Needed: the top of a steering servo's gearbox, 3,000 a year, for dusty use. It also bolts the servo into its car. Datum: centre of the 16 × 8.2 mm joint below; Z up, X lengthwise, Y back.

- Ball bearing 6 × 2 mm, inner ring 4 mm, lower face at (−3.5, 0, 5), 65 N radial. A 3.9 mm shaft passes upward; its horn turns above Z 7.6.
- Idler pin, 0.69 mm, at (0.55, 0), free to rise to Z 6.5; 40 N; position within 0.03 mm.
- Gears: radius 3.46 round both axes to Z 2.85; then to Z 4.9, 3.14 round the output and 1.47 round the pin.
- Spigots from below, 0.6 high: radius 3.525 round the output, 2.775 round (4.33, 0), where a small pinion turns to Z 0.85.
- Car screws M1.6 at (±5.3, 5.9); bracket face at Z 4.8.
- M1 case screws at (±6.95, −3.05): the +X one rises to Z 1.9; the other, 12 mm long with a 1.9 mm head, comes down to Z −8.5.

Bearing, pin and spigots must agree closely, so their seats are all cut from below in one piece of 6061-T6. The pockets are round-ended and get narrower upward, so each is open to a cutter.

The bearing's seat is 6.02 mm, for bonding. Above it a 0.5 mm lip with a 4.1 mm hole stops the outer ring and clears the inner one. The collar leaves 0.89 mm round the seat. A lobe rises to 7.15 mm beside it, because the pin needs a blind seat 1.5 mm deep; 0.65 mm of roof remains.

The bosses have a radius of 1.8 mm and are 4.4 mm high, which gives the M1.6 thread 2.75 diameters. The shoulder drops to their top, so that the bracket can lie flat.

The downward screw needs its seat at Z 3.5. Its relief cuts into the collar and leaves 0.54 mm to the bearing and 0.33 mm to the output gear's pocket, the thinnest wall of the piece.

CAD program (CadQuery, mm):

```python
"""Cover."""

from math import acos, atan2, hypot, sin, sqrt, tan
import cadquery as cq

LENGTH, THICK, CORNER_R = 16, 8.2, 0.5
SHOULDER_H = 5.6
BACK = THICK / 2
TOWER_EDGE = 0.25
EDGE = 0.15
SEAM_EDGE = 0.1
INNER_R, SMALL_R = 1.25, 0.85  # inside corners
LEAD_IN = 0.15
DRILL_POINT = 118
SCREW_D, SCREW_PITCH, SCREW_HOLE = 1, 0.25, 1.1
SCREW_INSET = 1.05
SCREW_X, SCREW_Y = LENGTH / 2 - SCREW_INSET, SCREW_INSET - BACK
SCREW_CORE, SCREW_TAP_DEPTH, SCREW_DRILL_DEPTH = SCREW_D - SCREW_PITCH, 2.5, 3.3
COLLAR_R, LOBE_R, NECK_R, LOBE_H = 3.9, 2.7, 1.6, 7.15
CROWN_R, CROWN_H = 3.5, 0.35
TOWER_H = LOBE_H + CROWN_H
BOSS_X, BOSS_Y, BOSS_R, BOSS_FROM, BOSS_TO = 5.3, 5.9, 1.8, 0.4, 4.8
BOSS_THREAD = 1.6
STEP_Y = 1.5  # where the shoulder drops to the bosses
SEAT_H, SEAT_END_Y = 3.5, 2.6
WHEEL_ROOM_R, WHEEL_ROOM_H = 3.55, 2.95
GEAR_ROOM_R, PINION_ROOM_R, GEAR_ROOM_H = 3.22, 1.65, 5
MOTOR_ROOM_R, MOTOR_ROOM_H = 2.8, 4.2
SHAFT_HOLE = 4.1

# pitch diameters: teeth * module
MOTOR_PINION_D = 9 * 0.12
FIRST_WHEEL_D = 54 * 0.12
THIRD_PINION_D = 7 * 0.3
OUTPUT_GEAR_D = 20 * 0.3
IDLER_BORE = 0.7
OUTPUT_X = -3.5
IDLER_X = OUTPUT_X + (OUTPUT_GEAR_D + THIRD_PINION_D) / 2
MOTOR_X = IDLER_X + (FIRST_WHEEL_D + MOTOR_PINION_D) / 2
PIN_TOP = 6.5
BEARING_W = 2
BEARING_SEAT = 6.02
BEARING_TOP = GEAR_ROOM_H + BEARING_W


def at(x=0, y=0, z=0):
    return cq.Workplane("XY", origin=(x, y, z))


def nearest(x, y, z):
    return cq.selectors.NearestToPointSelector((x, y, z))


def from_below(x, z, y=0):
    """The place of a hole that goes upward."""
    return cq.Workplane(cq.Plane(origin=(x, y, z), xDir=(1, 0, 0), normal=(0, 0, -1)))


def case_block(z, height):
    return at(z=z).rect(LENGTH, THICK).extrude(height).edges("|Z").fillet(CORNER_R)


def boss_block():
    """The case with both bosses; their flanks are tangent to the case's corners."""
    run, rise = LENGTH / 2 - CORNER_R - BOSS_X, BACK - CORNER_R - BOSS_Y
    lean = acos((BOSS_R - CORNER_R) / hypot(run, rise)) + atan2(rise, run)
    apex = BOSS_Y + BOSS_R / sin(lean)
    outer = (LENGTH / 2, apex - (LENGTH / 2 - BOSS_X) / tan(lean))
    inner = (BOSS_X - (apex - BACK) * tan(lean), BACK)
    corners = [((LENGTH / 2, -BACK), CORNER_R), (outer, CORNER_R), ((BOSS_X, apex), BOSS_R), (inner, INNER_R)]
    corners += [((-x, y), radius) for (x, y), radius in reversed(corners)]
    block = at(z=BOSS_FROM).polyline([point for point, _ in corners]).close().extrude(BOSS_TO - BOSS_FROM)
    for (x, y), radius in corners:
        block = block.edges("|Z").edges(nearest(x, y, (BOSS_FROM + BOSS_TO) / 2)).fillet(radius)
    return block


def tower_block(z, height):
    """The collar round the output and the lobe over the idler pin."""
    span = IDLER_X - OUTPUT_X
    to_collar, to_lobe = COLLAR_R + NECK_R, LOBE_R + NECK_R
    neck_x = (to_collar**2 - to_lobe**2 + span**2) / (2 * span)  # from the output
    neck_y = sqrt(to_collar**2 - neck_x**2)
    collar_x, collar_y = OUTPUT_X + neck_x * COLLAR_R / to_collar, neck_y * COLLAR_R / to_collar
    lobe_x, lobe_y = IDLER_X + (neck_x - span) * LOBE_R / to_lobe, neck_y * LOBE_R / to_lobe
    return (
        at(z=z)
        .moveTo(collar_x, -collar_y)
        .threePointArc((OUTPUT_X - COLLAR_R, 0), (collar_x, collar_y))
        .tangentArcPoint((lobe_x, lobe_y), relative=False)
        .threePointArc((IDLER_X + LOBE_R, 0), (lobe_x, -lobe_y))
        .tangentArcPoint((collar_x, -collar_y), relative=False)
        .close()
        .extrude(height)
    )


def step_block():
    """What is cut from the shoulder behind the tower, down to the top of the bosses."""
    return (
        at()
        .polyline([(-LENGTH, SCREW_Y), (-SCREW_X, SCREW_Y), (OUTPUT_X, 0), (IDLER_X, STEP_Y), (LENGTH, STEP_Y), (LENGTH, LENGTH), (-LENGTH, LENGTH)])
        .close()
        .extrude(TOWER_H)
        .cut(tower_block(0, TOWER_H))
        .edges("|Z")
        .edges(nearest(IDLER_X + LOBE_R, STEP_Y, TOWER_H / 2))
        .fillet(SMALL_R)
    )


def seat_block():
    """What is cut from the output end, round the collar, down to the screw's seat."""
    return (
        at(z=SEAT_H)
        .polyline([(-LENGTH, SCREW_Y), (-SCREW_X, SCREW_Y), (OUTPUT_X, 0), (OUTPUT_X, SEAT_END_Y), (-LENGTH, SEAT_END_Y)])
        .close()
        .extrude(TOWER_H)
        .cut(tower_block(SEAT_H, TOWER_H))
        .edges("|Z")
        .edges(nearest(OUTPUT_X - COLLAR_R, SEAT_END_Y, SEAT_H + TOWER_H / 2))
        .fillet(SMALL_R)
    )


def relief_block(side):
    """The open corner round a screw's head."""
    return (
        at(side * LENGTH / 2, -BACK, SEAT_H)
        .rect(4 * SCREW_INSET, 4 * SCREW_INSET)
        .extrude(TOWER_H)
        .edges("|Z")
        .fillet(SCREW_INSET)
    )


def slot_room(radius, height):
    """A room that reaches from the output to the idler."""
    return at((OUTPUT_X + IDLER_X) / 2).slot2D(IDLER_X - OUTPUT_X + 2 * radius, 2 * radius).extrude(height)


bosses = boss_block().faces("|Z").edges().chamfer(EDGE)

tower = (
    tower_block(SEAT_H, LOBE_H - SEAT_H)
    .faces(">Z")
    .edges()
    .chamfer(TOWER_EDGE)
    .union(cq.Workplane(obj=cq.Solid.makeCone(CROWN_R, CROWN_R - CROWN_H, CROWN_H, cq.Vector(OUTPUT_X, 0, LOBE_H))))
)

shoulder = case_block(SEAT_H, SHOULDER_H - SEAT_H).faces(">Z").edges().chamfer(EDGE).cut(step_block())

cover = (
    case_block(0, BOSS_FROM + EDGE)
    .faces("<Z")
    .edges()
    .chamfer(SEAM_EDGE)
    .union(bosses)
    .union(shoulder)
    .cut(seat_block())
    .union(tower)
    .cut(relief_block(-1))
)

# the rooms for the gears and the motor
inside = (LENGTH / 2 - CORNER_R, BACK - CORNER_R)
cover = (
    cover.cut(slot_room(WHEEL_ROOM_R, WHEEL_ROOM_H))
    .cut(at(MOTOR_X).circle(MOTOR_ROOM_R).extrude(WHEEL_ROOM_H))
    .faces("<Z")
    .edges(cq.selectors.BoxSelector((-inside[0], -inside[1], -1), (inside[0], inside[1], 1)))
    .chamfer(LEAD_IN)
    .cut(at(MOTOR_X).circle(MOTOR_ROOM_R).extrude(MOTOR_ROOM_H))
    .cut(at(OUTPUT_X).circle(GEAR_ROOM_R).extrude(GEAR_ROOM_H))
    .cut(slot_room(PINION_ROOM_R, GEAR_ROOM_H))
)

# the bearing's seat, the idler pin's bore and the screw holes
cover = (
    cover.copyWorkplane(from_below(OUTPUT_X, 0))
    .cboreHole(SHAFT_HOLE, BEARING_SEAT, BEARING_TOP)
    .copyWorkplane(from_below(OUTPUT_X, GEAR_ROOM_H))
    .cskHole(BEARING_SEAT, BEARING_SEAT + 2 * LEAD_IN, 90, BEARING_W)
    .copyWorkplane(from_below(IDLER_X, GEAR_ROOM_H))
    .cskHole(IDLER_BORE, IDLER_BORE + 2 * LEAD_IN, DRILL_POINT, PIN_TOP - GEAR_ROOM_H)
    .copyWorkplane(from_below(SCREW_X, 0, SCREW_Y))
    .hole(SCREW_D, SCREW_TAP_DEPTH)
    .copyWorkplane(from_below(SCREW_X, 0, SCREW_Y))
    .hole(SCREW_CORE, SCREW_DRILL_DEPTH)
    .copyWorkplane(at(z=TOWER_H))
    .pushPoints([(-SCREW_X, SCREW_Y)])
    .hole(SCREW_HOLE)
    .copyWorkplane(at(z=TOWER_H))
    .pushPoints([(-BOSS_X, BOSS_Y), (BOSS_X, BOSS_Y)])
    .hole(BOSS_THREAD)
)

result = cover
```
